A toy's battery bay holds three AA cells side by side, 15 mm apart, in series. At each end of the bay one contact joins two neighbouring cells, the plus pole of one to the minus pole of the other.

1. Seen from the cells, plus is on the same side at both ends, but the bay's floor is below at one end and above at the other. One part number must serve both.
2. It slides into a slot 0.45 mm wide, with 29.0 mm between the side walls. It must stay there when the cells are out.
3. From the cells' centre line, the floor is 7.2 mm away and the door 7.5 mm. At one end a hook of the door comes to 5.8 mm from that line, between 4 and 10 mm to one side of the contact's middle.
4. The minus pole is reached by a coil spring of 0.5 mm wire, 4.5 mm outside, which presses with about 8 N and is fixed to the contact beforehand.
5. Current: 0.4 A, at most 0.75 A. Indoor air, cells changed by hand.

We need 400,000 a year.

Since a separate coil does the springing, the plate can be rigid and cheap: 0.4 mm mild steel, stamped, and nickel plated so that the contact faces don't rust.

The outline is the same upside down. A foot on both long edges reaches 7.2 mm from the centre line, so either one can stand on the floor, and the other still clears the door by 0.3 mm. Beside the feet the edges stop at 5.5 mm, which clears the door's hook by 0.3 mm too. One tool thus makes the contact for both ends.

The plate is 28.3 mm wide and slides in easily. A barb on each end brings it to 29.3 mm, which bites 0.15 mm into each side wall and holds it without a screw. For the plus pole there is a dimple, 0.45 mm high. For the minus pole an eyelet, 3.3 mm across and 0.9 high, goes inside the spring's end coil and is flared over it. That fixes the spring without solder. The coil is 3.5 mm inside, so an eyelet of 3.5 mm would have no play, and a spring wound slightly small wouldn't go on. At 3.3 mm there is 0.2 mm of play, and a bore of 2.9 mm keeps the wall at 0.2 mm.

The part in CadQuery (millimetres):

```python
"""Bridge contact."""

import cadquery as cq

CELL_PITCH = 15
CELL_Y = 18.5
BAY_FLOOR = 11.3
CONTACT_THICK = 0.4
CONTACT_SPAN = (BAY_FLOOR - CELL_Y, 5.5)
DIMPLE_D = 2.4
DIMPLE = 0.45
CONTACT_TAG, BARB, EYELET = (3, 5.6), 0.5, 0.9
CELL_SPRING_D = 4.5
CELL_SPRING_WIRE = 0.5
EYELET_PLAY = 0.2  # lets a spring that is wound slightly small go on
EYELET_D = CELL_SPRING_D - 2 * CELL_SPRING_WIRE - EYELET_PLAY


def both_sides(half):
    """A closed outline from its right half."""
    return [*half, *((-x, z) for x, z in reversed(half))]


def contact_outline():
    """The blank of a contact for two cells, with a barb on each end and a foot either way up."""
    half, (floor, high) = (2 * CELL_PITCH - 0.7) / 2 - BARB, CONTACT_SPAN
    low, tag = -high, CONTACT_TAG[0] / 2
    edge = [(half - 0.6, low), (half, low + 0.6), (half, -2.5), (half + BARB, -1), (half + BARB, 1), (half, 2.5), (half, high - 0.6), (half - 0.6, high)]
    return both_sides([(tag, floor), (2 * tag, low), *edge, (2 * tag, high), (tag, -floor)])


def contact():
    """A plate with a dimple for a "+" pole and an eyelet for a "-" pole. The eyelet is flared over its spring's end coil, and drawn straight."""
    foot = DIMPLE_D + 2 * DIMPLE
    x = CELL_PITCH / 2
    plate = cq.Workplane("XY").polyline(contact_outline()).close().extrude(CONTACT_THICK)

    dimple = cq.Workplane("XY").center(-x, 0).circle(foot / 2).extrude(DIMPLE, taper=45)
    plate = plate.union(dimple.translate((0, 0, CONTACT_THICK))).cut(dimple)

    eyelet = cq.Workplane("XY", origin=(x, 0, CONTACT_THICK)).circle(EYELET_D / 2).extrude(EYELET)
    bore = cq.Workplane("XY", origin=(x, 0, 0)).circle((EYELET_D - CONTACT_THICK) / 2).extrude(CONTACT_THICK + EYELET)
    return plate.union(eyelet).cut(bore)


result = contact()
```
